Design the fixed part of a small outrunner motor, which carries stator and bearings. Heights are in mm above the arm it stands on.

Four M3 screws on a 16 circle come up through the arm and end at 3.0; the winding begins at 4.2. The stator has an 11 bore, is 7.5 high and sits from 5.7 to 13.2. It will be bonded on. Two ball bearings, 4 x 9 x 4, sit at 2 to 6 and 9.2 to 13.2 and must be in line. The rotor's shaft, up to 4 across, passes between them, and its keeper screw and washer need the space below 2. The rotor's 28 diameter rim turns from 5.5 upward.

Peak torque is 0.2 N m. A crash can put 150 N sideways on the propeller at height 22. The motor runs warm, in dust. 6,000 a year, four to each craft.

Two bearings in line, on thin walls, point to one turned piece. I choose 7075-T6 and cut the tube and both bearing seats in one chucking, so they share an axis. The foot is then milled to a cross and tapped, and the piece is anodised.

The tube is 10.96 mm outside, which leaves 0.02 mm all round for adhesive. A 12.4 mm shoulder at 5.7 mm sets the stator's height. The bond covers 259 mm², so peak torque shears it at only 0.14 MPa. The seats are 8.99 mm, a light press, with an 8 mm step between them that stops both outer rings.

That leaves a wall of 1 mm. The sideways knock bends the tube at the shoulder with at most 150 x 16.3 N mm, or 35 MPa.

The foot is 3 mm thick, all of it thread for the screws, and stays 2.5 mm below the turning rim. Its four lobes follow the screws; the metal between them is milled away.

The model, in FreeCAD:

```python
"""Motor base."""

import math

import FreeCAD as App
import Part
from FreeCAD import Vector

MOTOR_PCD = 16
FOOT_H, LOBE_R, FOOT_HUB_D, SHOULDER_D, TUBE_D = 3, 3, 13, 12.4, 11
STATOR_H = 7.5
STATOR_Z = 5.7
STATOR_TOP = STATOR_Z + STATOR_H
GLUE = 0.02
BEARING_D = 9
BEARING_W = 4
STEP_D = 8
BEARING_Z = (2, STATOR_TOP - BEARING_W)
BEARING_PRESS = 0.01
LEAD_IN = 0.3
UP = Vector(0, 0, 1)


def cylinder(radius, bottom, top):
    """A cylinder on the Z axis between two heights."""
    return Part.makeCylinder(radius, top - bottom, Vector(0, 0, bottom))


def cone(bottom_radius, top_radius, bottom, top):
    """A cone on the Z axis between two heights."""
    return Part.makeCone(bottom_radius, top_radius, top - bottom, Vector(0, 0, bottom))


def foot_outline():
    """The round hub with four lobes, filleted where they meet."""
    hub, reach, fillet = FOOT_HUB_D / 2, MOTOR_PCD / 2, 2
    fy = LOBE_R + fillet
    fx = math.sqrt((hub + fillet) ** 2 - fy ** 2)  # fillet centre
    hx, hy = fx * hub / (hub + fillet), fy * hub / (hub + fillet)  # fillet end on the hub
    # middle of the fillet arc, halfway between its two end directions
    dx, dy = hx - fx, hy - fy - fillet
    length = math.hypot(dx, dy)
    mx, my = fx + fillet * dx / length, fy + fillet * dy / length
    diagonal = hub * math.sqrt(0.5)

    lobe = [
        Part.Arc(Vector(hx, -hy, 0), Vector(mx, -my, 0), Vector(fx, -LOBE_R, 0)).toShape(),
        Part.LineSegment(Vector(fx, -LOBE_R, 0), Vector(reach, -LOBE_R, 0)).toShape(),
        Part.Arc(Vector(reach, -LOBE_R, 0), Vector(reach + LOBE_R, 0, 0), Vector(reach, LOBE_R, 0)).toShape(),
        Part.LineSegment(Vector(reach, LOBE_R, 0), Vector(fx, LOBE_R, 0)).toShape(),
        Part.Arc(Vector(fx, LOBE_R, 0), Vector(mx, my, 0), Vector(hx, hy, 0)).toShape(),
        Part.Arc(Vector(hx, hy, 0), Vector(diagonal, diagonal, 0), Vector(hy, hx, 0)).toShape(),
    ]
    return Part.Wire([e.rotated(Vector(), UP, angle) for angle in (0, 90, 180, 270) for e in lobe])


tube, seat, c = (TUBE_D - 2 * GLUE) / 2, (BEARING_D - BEARING_PRESS) / 2, LEAD_IN

foot = Part.Face(foot_outline()).extrude(Vector(0, 0, FOOT_H))
base = foot.multiFuse([
    cylinder(SHOULDER_D / 2, FOOT_H, STATOR_Z),
    cylinder(tube, STATOR_Z, STATOR_TOP - c),
    cone(tube, tube - c, STATOR_TOP - c, STATOR_TOP),
]).removeSplitter()

bore = cone(seat + c, seat, 0, c).multiFuse([
    cylinder(seat, c, BEARING_Z[0] + BEARING_W),
    cylinder(STEP_D / 2, BEARING_Z[0] + BEARING_W, BEARING_Z[1]),
    cylinder(seat, BEARING_Z[1], STATOR_TOP - c),
    cone(seat, seat + c, STATOR_TOP - c, STATOR_TOP),
]).removeSplitter()
base = base.cut(bore)

screw = Part.makeCylinder(3 / 2, FOOT_H, Vector(MOTOR_PCD / 2, 0, 0))  # M3
for angle in (0, 90, 180, 270):
    base = base.cut(screw.rotated(Vector(), UP, angle))

result = base.removeSplitter()
Part.show(result)
```
